Upper skin for the left end of a rope-hung outdoor cabinet, 20 a year. The cabinet is 580 mm deep and 916 mm high. Coordinates are depth from the facade side, then height from the frame's underside.

The lower skin ends at 496 and the roof covers the top edge. Four M5 frame screws stand at (95, 550), (560, 550), (95, 830) and (560, 830).

Two units must seat directly on the steel plate behind the skin: a hoist from 270 to 545 in depth and 499 to 834 in height, with 16 mm corners, and a rope lock's foot from 285 to 425 and 842 to 874. An M12 wheel bolt passes at (20, 843) and clamps a 34 mm flange onto the skin. An M22 stop button sits at (215, 640). The skin only meets rain, wind and knocks, but must be earthed through its screws.

Hoist and rope lock carry the cabinet, so no painted sheet may lie under them. The skin is therefore cut away round both, with 2 mm of clearance. The hoist's notch is 279 mm wide and open at the bottom edge; a narrower one, 144 mm wide, continues up to 876 for the lock's foot. That leaves a 40 mm band across the top and a 33 mm strip at the front, both backed by the frame.

With no structural load, 1.52 mm DC01 is enough. The sheet is flat, 580 × 418 mm, and starts at 498, which leaves a 2 mm seam above the lower skin. One laser cut makes the whole part.

The frame is welded, so the holes have room: 6 mm for M5 and 14 mm for the M12 wheel bolt. The stop button gets 22.4 mm. The sheet is powder coated, with the screws' seats masked to leave bare metal for the earth.

The part in FreeCAD (millimetres):

```python
"""Upper left wall."""

import FreeCAD as App
import Part
from FreeCAD import Vector

CLEAR = {3: 3.4, 4: 4.5, 5: 5.5, 6: 6.6, 8: 9, 10: 11, 12: 13.5}  # clearance holes, ISO 273
SKIN = 1.52
ROPE_X = 355  # ropes, cable and hose hang in the plane of the centre of mass, so that all four wheels stay on the wall
DEPTH = 580
HEIGHT = 916
TUBE = 40
REAR_X = TUBE / 2
FRONT_X = DEPTH - TUBE / 2
SEAM_Z = 497
UPPER_SCREWS = [(x, z) for x in (95, FRONT_X) for z in (550, 830)]
GROMMET_X = 505
GROMMET_Z = {-1: 452, 1: 600}
GROMMET_HOLE = 36
STOPS_AT, STOP_HOLE = {-1: (215, 640), 1: (500, 835)}, 22  # a stop button beside each hoist, clear of its inspection cover
WHEEL_Z = (73, 843)
SHEAVE_Z = 684
SHEAVE_R = 80
CASE_X = (-165, 110)
CASE_Y = (-185, 150)
CASE_R = 16
SEAT_GAP = 2
LOCK_Y = 158
LOCK_FOOT = (140, 32, 10)


def pierce(shape, d, points):
    for x, y in points:
        shape = shape.cut(Part.makeCylinder(d / 2, SKIN + 2, Vector(x, y, -1)))
    return shape


def rounded_block(width, height, radius, middle, top):
    """A block through the sheet with rounded corners, placed by the middle of its top edge."""
    block = Part.makeBox(width, height, SKIN + 2, Vector(middle - width / 2, top - height, -1))
    corners = [e for e in block.Edges if e.BoundBox.ZLength > SKIN + 1]
    return block.makeFillet(radius, corners)


def on_wall(side, points):
    """Places on a hoist, in the cabinet's x and z. The right hoist is the left one turned half round."""
    return [(ROPE_X - side * (SHEAVE_R + x), SHEAVE_Z + y) for x, y in points]


side = -1

(middle, top), = on_wall(side, [(sum(CASE_X) / 2, CASE_Y[1] + SEAT_GAP)])
wall = Part.makeBox(DEPTH, HEIGHT - SEAM_Z - 1, SKIN, Vector(0, SEAM_Z + 1, 0))
wall = pierce(wall, CLEAR[5] + 0.5, UPPER_SCREWS)
wall = wall.cut(rounded_block(CASE_X[1] - CASE_X[0] + 2 * SEAT_GAP, HEIGHT / 2, CASE_R + SEAT_GAP, middle, top))
wall = wall.cut(rounded_block(LOCK_FOOT[0] + 2 * SEAT_GAP, 3 * LOCK_FOOT[1], 8,
                              ROPE_X, SHEAVE_Z + LOCK_Y + LOCK_FOOT[1] + SEAT_GAP))
wall = pierce(wall, STOP_HOLE + 0.4, [STOPS_AT[side]])
wall = pierce(wall, CLEAR[12] + 0.5, [(REAR_X, WHEEL_Z[1])])
if GROMMET_Z[side] > SEAM_Z:
    wall = pierce(wall, GROMMET_HOLE, [(GROMMET_X, GROMMET_Z[side])])

result = wall.removeSplitter()
Part.show(result)
```
